A robot's two rods push a clamp on a car's gear lever. The driver must still be able to shift by hand, so a grip stands over the joint where the rods meet. This is the grip's lower part; a removable head goes on top.

Datum: where the rods' lines cross; z up, x rearward.
- Plate below: top at z −14.5, M6 threads at (−20.5, ±12.5) and (5, ±24).
- Swivel joint inside: 18 mm across, top at z 14.
- Rods leave rearward anywhere within 52 degrees of x, hinged 28 mm from the axis, and rise up to 50 degrees.
- 25 mm screw seats at (−28, ±32) stay clear.
- The head starts at z 21, must not turn, and covers the plate's screws.
- Hand force: 200 N along x at about z 32.
- Screws must stay tight for years at up to 45 °C.
- 30 a year.

A hollow neck with a fan-shaped opening would need a complicated mould, so at 30 a year it is sintered in PA12.

The neck has an 18.5 mm outside radius and 4.5 mm walls round a room of 14 mm radius, which clears the swivel. The opening spreads 52 degrees to each side for the rods, under a hood that starts at z 16. What remains is a C-shaped wall. 200 N along x at 46.5 mm above the plate is 9.3 Nm, or about 9 MPa.

Nylon creeps under a screw head. The flange is therefore bored 8 mm right through for steel sleeves 8 mm long, which carry the preload. It is 8.2 mm thick, so that the screw heads nip the nylon before they seat on the steel. The 9.3 Nm pulls with about 150 N at each of two screws, 31 mm from the flange's far edge. In a flange of 7.8 mm the heads would stop 0.2 mm short of the nylon and leave that pull to the sleeves' press fit; once this creeps, the flange could lift 0.2 mm and the grip would rock. Here each head, 10.5 mm across, holds down a ring of 36 mm² round its sleeve, where 150 N is about 4 MPa. The nip relaxes with time, but the steel keeps the head down against the nylon. Sintering can take about 0.2 mm off the thickness, which still leaves no gap.

A 28 mm spigot rises 17 mm above the joint to take the head. A flat 11.5 mm behind the axis stops the head turning, and a hole in that flat takes an M3 insert.

The model, in CadQuery:

```python
"""Hand knob. Flange and neck. The head, which overhangs the flange's screws, goes on after them."""

import math
import cadquery as cq


def polar(radius, angle, about=(0, 0)):
    return about[0] + radius * math.cos(math.radians(angle)), about[1] + radius * math.sin(math.radians(angle))


def both_sides(points):
    """The points and their mirror images about the X axis, in order round an outline."""
    return [*points, *[(x, -y) for x, y in reversed(points) if y]]


LEAD_IN = 0.5
KNOB_R = 25.5
NECK_R = 18.5
KNOB_SEAM = 21  # where the neck blends into the head
KNOB_EDGE_R = 2.5
HOOD_X, HOOD_Z, MOUTH_X, MOUTH_R = 27, 16, 9, 7
ROOM_R, CORE_D, CORE_BORE, CORE_TOP, CORE_FLAT = 14, 28, 14, 38, 11.5
CORE_SCREW_Z = 26.5
CORE_INSERT_D = 4
FLARE_X, FLARE_ANGLE = -4.5, 52  # the fan that the links sweep at full side stroke
KNOB_FLANGE_T, KNOB_FLANGE_R = 8.2, 5.5  # 0.2 thicker than the sleeves are long, so that the screw heads nip the nylon
KNOB_SLEEVE_D = 8  # steel sleeves, 8 long, carry the screws' preload
KNOB_SCREWS = both_sides([(-20.5, -12.5), (5, -24)])
UPPER_TOP = -14.5


def level(z):
    return cq.Workplane("XY", origin=(0, 0, z))


def u_outline(z, radius, length):
    """A half circle in front, with straight sides that run rearward."""
    return (
        level(z)
        .moveTo(0, radius)
        .threePointArc((-radius, 0), (0, -radius))
        .lineTo(length, -radius)
        .lineTo(length, radius)
        .close()
    )


def knob_core():
    """The spigot under the head, with the flat that clocks it."""
    half_flat = math.sqrt((CORE_D / 2) ** 2 - CORE_FLAT**2)
    return (
        level(KNOB_SEAM)
        .moveTo(CORE_FLAT, -half_flat)
        .lineTo(CORE_FLAT, half_flat)
        .threePointArc((-CORE_D / 2, 0), (CORE_FLAT, -half_flat))
        .close()
        .extrude(CORE_TOP - KNOB_SEAM)
        .faces(">Z")
        .edges()
        .chamfer(2 * LEAD_IN)
    )


# The neck, which runs out into a hood over the rod ends
neck = u_outline(UPPER_TOP, NECK_R, HOOD_X).extrude(KNOB_SEAM - UPPER_TOP).edges("|Z and >X").fillet(KNOB_EDGE_R)
mouth = (
    cq.Workplane("XY")
    .box(2 * KNOB_R, 2 * KNOB_R, 2 * KNOB_R, centered=(False, True, False))
    .edges("|Y")
    .fillet(MOUTH_R)
    .translate((MOUTH_X, 0, HOOD_Z - 2 * KNOB_R))
)
flange = level(UPPER_TOP).polyline(KNOB_SCREWS).close().offset2D(KNOB_FLANGE_R, "arc").extrude(KNOB_FLANGE_T)
sleeves = level(UPPER_TOP).pushPoints(KNOB_SCREWS).circle(KNOB_SLEEVE_D / 2).extrude(KNOB_FLANGE_T)
knob = neck.cut(mouth).union(flange).cut(sleeves)

# The room for the swivel links
room = u_outline(UPPER_TOP, ROOM_R, HOOD_X).extrude(HOOD_Z - UPPER_TOP)
flare = (
    level(UPPER_TOP)
    .polyline(both_sides([(FLARE_X, 0), polar(2 * KNOB_R, -FLARE_ANGLE, (FLARE_X, 0))]))
    .close()
    .extrude(HOOD_Z - UPPER_TOP)
)
knob = knob.cut(room).cut(flare)

# The hollow spigot, with the seat of a heat-set insert
bore = level(HOOD_Z).circle(CORE_BORE / 2).extrude(CORE_TOP - HOOD_Z)
seat = cq.Workplane("YZ", origin=(CORE_FLAT, 0, CORE_SCREW_Z)).circle(CORE_INSERT_D / 2).extrude(-CORE_FLAT)
knob = knob.union(knob_core()).cut(bore).cut(seat)

result = knob
```
